This nut moves a circuit breaker's truck along a hand-cranked steel screw: left-hand trapezoidal thread of 22, two starts, pitch 5, lead 10, with a plain tail of 16 that has to pass through the nut at assembly. It sits against the rear face of a steel cross bar and is held by two M6 screws, 24 either side of the axis, which come through the bar and reach 10 into it; a rib stands 34 from the axis on one side, and the truck's floor lies 19.5 below. Racking in pulls it off the bar with about 1.5 kN, or with 7.2 kN if an interlock stalls the crank, and when the crank stalls at the inner stop with the same 7.2 kN, the nut's rear end must be able to rest on two upright edges that stand 36.2 behind the bar and 12 to 15 either side of the axis. Yearly need: 3,000.

Bronze CuSn12 runs on a steel screw without seizing. Flange and barrel are investment cast in one piece with a cored bore, which saves cutting them from a solid bronze block; face, bore and thread are then turned in one chucking, so the thread stands square to the bar.

The flange is 64 x 32.5 and 12 thick. That gives the M6 screws full thread for their 10 mm and leaves 2 to the rib. A crank stalled by an interlock loads each screw with 7,200 / 2 = 3,600 N.

The barrel is 30 across, so its end overlaps the stop's edges, and the nut is 36 long, which leaves 0.2 to them. The bore of 17 lets the tail of 16 through.

Both ends are countersunk to 23 to start the screw, so about 30 mm carry load: six threads of 153 mm² each. A stalled crank presses them with 7,200 / 918 = 7.8 MPa.

CAD program (CadQuery, mm):

```python
"""Racking nut."""

from math import radians, tan
import cadquery as cq

TRAY_T = 3
SCREW_D = 22
SCREW_LEAD = 10
SCREW_PITCH = 5
SCREW_FLANK = 15
SCREW_THREAD = (12, 257)
YOKE_T = 12
NUT_X = TRAY_T + YOKE_T
NUT_L, NUT_H, NUT_FLANGE, NUT_BOLT_Y, NUT_BORE, NUT_ROOT = 36, 32.5, 12, 24, 17, 22.5
NUT_GROOVE = (SCREW_THREAD[0] + SCREW_PITCH / 2 - NUT_X) % SCREW_PITCH


def half_section(*corners):
    """Corners (radius, z) of a round piece."""
    return cq.Workplane("XZ").polyline(corners).close()


def thread_gap(r):
    """Half the width of the gap between two of the lead screw's threads, at radius r."""
    return SCREW_PITCH / 4 + (r - SCREW_D / 2 + SCREW_PITCH / 4) * tan(radians(SCREW_FLANK))


def thread_turn(*flank):
    """One left-hand turn of a groove that begins on +x at z = 0; flank: its corners (radius, half width)."""
    way = cq.Wire.makeHelix(SCREW_LEAD, SCREW_LEAD, SCREW_D / 2, lefthand=True)
    return half_section(*flank, *[(r, -half) for r, half in flank[::-1]]).sweep(way, isFrenet=True)


def make_nut_blank():
    mouth = NUT_ROOT / 2 + 0.25
    sink = mouth - NUT_BORE / 2
    bore = half_section(
        (0, 0),
        (mouth, 0),
        (NUT_BORE / 2, sink),
        (NUT_BORE / 2, NUT_L - sink),
        (mouth, NUT_L),
        (0, NUT_L),
    ).revolve(360, (0, 0, 0), (0, 1, 0))
    return (
        cq.Workplane("XY")
        .rect(2 * NUT_BOLT_Y + 16, NUT_H)
        .extrude(NUT_FLANGE)
        .edges("|Z")
        .fillet(4)
        .union(cq.Workplane("XY").circle(NUT_H / 2 - 1.25).extrude(NUT_L))
        .edges("%CIRCLE")
        .edges(cq.selectors.NearestToPointSelector((0, 0, NUT_FLANGE)))
        .fillet(1)
        .cut(bore)
    )


turn = thread_turn(*[(r, SCREW_PITCH / 2 - thread_gap(r)) for r in (NUT_BORE / 2 - 0.5, NUT_ROOT / 2)]).val()
grooves = cq.Workplane("XY").newObject(
    [
        turn.moved(cq.Location((0, 0, NUT_GROOVE + k * SCREW_PITCH)))
        for k in range(-3, NUT_L // SCREW_PITCH + 1)
    ]
)

nut = (
    make_nut_blank()
    .pushPoints([(-NUT_BOLT_Y, 0), (NUT_BOLT_Y, 0)])
    .circle(3)
    .cutThruAll()
    .cut(grooves)
)

result = nut
```
